Eight of these pillars hold two body plates of a small drone 25 mm apart, which makes 40,000 a year. An M3 screw enters each end on the axis, reaching 5 mm in from the lower plate and 6 mm in from the upper one. Moulded covers slide down over the pillar before the upper plate goes on; their bores narrow to 6.3 mm at half height. At the tail, a push on the battery socket loads a pillar sideways with up to about 70 N, within 2 mm of an end face. Mass counts, and the craft works outdoors.

The covers' 6.3 mm bore limits the width, and the screws need thread at both ends. I turn the pillar from 6061-T6 bar, 6 mm across, which leaves 0.15 mm all round for the covers to slide, and anodise it. A hexagon that passed the same bore would be about 5.2 mm across flats and leave only 1.1 mm of wall outside the thread; the round one leaves 1.5 mm.

A 2.5 mm hole runs right through, which saves mass and serves as the tapping hole for both ends. The threads are 7.5 mm deep, so the longer screw stops 1.5 mm before they end. Sideways, 70 N x 2 mm over 20 mm³ is 7 MPa. Chamfers of 0.3 mm at the ends lead the covers on.

The part in CadQuery (millimetres):

```python
"""Column."""

import cadquery as cq

BAY_H = 25
M3 = 3
M3_CORE = 2.5
COLUMN_D = 6
COLUMN_THREAD = 7.5
length = BAY_H

result = (
    cq.Workplane("XY")
    .circle(COLUMN_D / 2)
    .extrude(length)
    .edges("%CIRCLE")
    .chamfer(0.3)
    .cut(cq.Workplane("XY").circle(M3_CORE / 2).extrude(length))
    .cut(cq.Workplane("XY").circle(M3 / 2).extrude(COLUMN_THREAD))
    .cut(
        cq.Workplane("XY")
        .workplane(offset=length - COLUMN_THREAD)
        .circle(M3 / 2)
        .extrude(COLUMN_THREAD)
    )
)
```
